In a toy's gearbox a cam rocks a cross shaft, which swings two dart launchers. This lever links cam and shaft. Datum: cross shaft; x along it, y back, z up.

- Shaft: 3 mm hexagon steel bar. The lever turns it and stops against another hub at x 12.2. At the cam's low dwell, one corner of the hexagon points 80.6 degrees from +y toward +z.
- Cam: acetal; axis at y 3.5, z 12.8; face from x 7.3 to 9.8; radius 2.8 mm at its low dwell and 9.35 at its high one. Lifting must turn the shaft 37 degrees, back and down.
- Room: the cam's gear wheel, 18.8 mm across, lies behind it from x 2.9 to 7.3. Two round bosses of the case stand in the lever's way: 3.7 mm on the cam's axis, from x 9.9 on, and 7.2 mm at y 14.3, z -3.2, from x 3.3 to 12.5.
- Return spring: 4.5 mm outside, centred at x 9.8. It pushes up from below on a point 6.4 mm from the shaft, 6 degrees above +y at the low dwell, with 6 to 15 N. Its end must tilt as the lever swings.
- Worst load: 314 mN m at the shaft, when both launchers are held and the spring is fully pressed.
- One cycle in 9 s.
- 60,000 a year.

The lever rubs on the cam and grips a steel bar, and acetal does both without a separate roller; it is moulded in one piece. The cam is acetal too, and dry acetal wears and squeaks on itself, so the cam's edge must be greased at assembly.

The follower is a fixed 3 mm pin on an arm of 10.4 mm. That length turns the cam's two radii into the 37 degrees wanted. At the worst load the cam pushes 13 degrees off square to the arm, so the pin carries 314 / (10.4 x cos 13°) = 31 N about 1.35 mm from its root, which is 16 MPa. It ends at x 7.5, 0.2 mm short of the wheel behind the cam.

The second arm carries the spring in a pocket 4.9 mm wide at its floor. The floor rises to a blunt ridge in the middle, so the spring's end rocks there as the lever turns. The pocket is open on one side, which lets the mould draw along the shaft.

The plate is only 2.2 mm thick, so a 6.4 mm hub lengthens the hexagon bore to 7.9 mm. Pressed on by 0.04 mm, it stays square under a one-sided load.

The model, in CadQuery:

```python
"""Cam lever. Its origin is at x 10 on the cross shaft, and its z is the brief's x. Its own x points at a corner of the hexagon:
80.6 degrees from the brief's +y toward +z, at the low dwell. It is pressed on until it meets the hub at x 12.2. One arm has the pin that rides on the cam;
the other has a pocket for the return spring, whose end rocks on a ridge."""

import math
import cadquery as cq


def polar(centre, length, angle):
    return (centre[0] + length * math.cos(math.radians(angle)), centre[1] + length * math.sin(math.radians(angle)))


def bearing(start, end):
    return math.degrees(math.atan2(end[1] - start[1], end[0] - start[0]))


DRAFT = 1.0
SHOULDER = (0, 168)
HIP = (13, 117)
ANKLE = (17, 29)
LINK_SPACING = 12
STRUT_HIP = (HIP[0] - LINK_SPACING, HIP[1])
LEG_SLANT = bearing(ANKLE, HIP)
CRANK_RISE = 21
LAUNCHER_SWING = 104
MODULE = 0.5
PINION_TEETH = 10
WHEEL_TEETH = 36
OUTPUT_TEETH = 38
RING_MODULE = 0.8
RING_TEETH = 20
SECTOR_TEETH = 56
CRANK = polar(STRUT_HIP, CRANK_RISE, LEG_SLANT)
LOWER_SHAFT = polar(CRANK, MODULE * (OUTPUT_TEETH + PINION_TEETH) / 2, 90)
CAM_SHAFT = polar(LOWER_SHAFT, MODULE * (WHEEL_TEETH + PINION_TEETH) / 2, 160)
CROSS_SHAFT = polar(SHOULDER, RING_MODULE * (RING_TEETH + SECTOR_TEETH) / 2, 242)
HEX_AF = 3
HEX_GRIP = 0.04
CAM_X = 7.3
LEVER_X = 10
LEVER_T = 2.2
CAM_LOW, FOLLOWER_D, LEVER_L, LEVER_W, LEVER_HUB_L = 2.8, 3, 10.4, (6.8, 4.2), 5.7
LEVER_TAIL, TAIL_ANGLE, SPRING_X, SPRING_ROOM, SEAT_WALL = 6.4, 6, 9.8, 2.45, 1.2
SECTOR_SWING = LAUNCHER_SWING * RING_TEETH / SECTOR_TEETH
CRANK_HUB_D = 6.4


def belted(start, start_d, end, end_d):
    """Two circles and the tapered web between them."""
    line = bearing(start, end)
    turn = math.degrees(math.acos((start_d - end_d) / 2 / math.dist(start, end)))
    tail = [polar(start, start_d / 2, line + a) for a in (turn, 180, -turn)]
    nose = [polar(end, end_d / 2, line + a) for a in (-turn, 0, turn)]
    return (
        cq.Workplane("XY")
        .moveTo(*tail[0])
        .threePointArc(tail[1], tail[2])
        .lineTo(*nose[0])
        .threePointArc(nose[1], nose[2])
        .close()
    )


def follower_at(lift):
    """The centre of the lever's pin, when it has risen by that share of its stroke."""
    reach = math.dist(CROSS_SHAFT, CAM_SHAFT)
    low = math.degrees(math.acos((reach ** 2 + LEVER_L ** 2 - (CAM_LOW + FOLLOWER_D / 2) ** 2) / (2 * reach * LEVER_L)))
    return polar(CROSS_SHAFT, LEVER_L, bearing(CROSS_SHAFT, CAM_SHAFT) - low - lift * SECTOR_SWING)


def sector_angle():
    return bearing(CROSS_SHAFT, SHOULDER) + SECTOR_SWING / 2


pin = polar((0, 0), LEVER_L, bearing(CROSS_SHAFT, follower_at(0)) - sector_angle())
tail_turn, floor = TAIL_ANGLE - sector_angle(), SPRING_X - SPRING_ROOM - LEVER_X

tail = (
    cq.Workplane("XY")
    .box(LEVER_TAIL + SPRING_ROOM + 0.3, 3.9, LEVER_T - floor + SEAT_WALL, centered=False)
    .edges("|Z")
    .fillet(0.6)
    .translate((1, -1.4, floor - SEAT_WALL))
    .rotate((0, 0, 0), (0, 0, 1), tail_turn)
)

pocket = (
    cq.Workplane("XY", origin=(LEVER_TAIL, 0, floor))
    .polyline([
        (SPRING_ROOM + 0.6, -2.5),
        (SPRING_ROOM, 0.9),
        (0, 0),
        (-SPRING_ROOM, 0.9),
        (-SPRING_ROOM - 0.6, -2.5),
    ])
    .close()
    .extrude(LEVER_T + 1 - floor)
    .rotate((0, 0, 0), (0, 0, 1), tail_turn)
)

hub_r = CRANK_HUB_D / 2
hub = (
    cq.Workplane("XZ")
    .polyline([
        (0, -LEVER_HUB_L),
        (hub_r, -LEVER_HUB_L),
        (hub_r + LEVER_HUB_L * math.tan(math.radians(DRAFT)), 0),
        (0, 0),
    ])
    .close()
    .revolve(360, (0, 0), (0, 1))
)

follower = (
    cq.Workplane("XY", origin=(*pin, CAM_X + 0.2 - LEVER_X))
    .circle(FOLLOWER_D / 2)
    .extrude(LEVER_X - CAM_X - 0.2)
)

# For a hub on a hexagon shaft, with a lead-in at its mouth.
bore = (
    cq.Workplane("XY", origin=(0, 0, -LEVER_HUB_L))
    .polygon(6, 2 * (HEX_AF - HEX_GRIP) / math.sqrt(3))
    .extrude(LEVER_HUB_L + LEVER_T)
)
mouth_r = HEX_AF / math.sqrt(3) + 0.1
lead_in = (
    cq.Workplane("XZ")
    .polyline([
        (0, LEVER_T + 1),
        (mouth_r, LEVER_T + 1),
        (mouth_r, LEVER_T),
        (1.3, LEVER_T - 0.7),
        (0, LEVER_T - 0.7),
    ])
    .close()
    .revolve(360, (0, 0), (0, 1))
)

result = (
    belted((0, 0), LEVER_W[0], pin, LEVER_W[1])
    .extrude(LEVER_T)
    .union(tail)
    .cut(pocket)
    .union(hub)
    .union(follower)
    .cut(bore)
    .cut(lead_in)
)
```
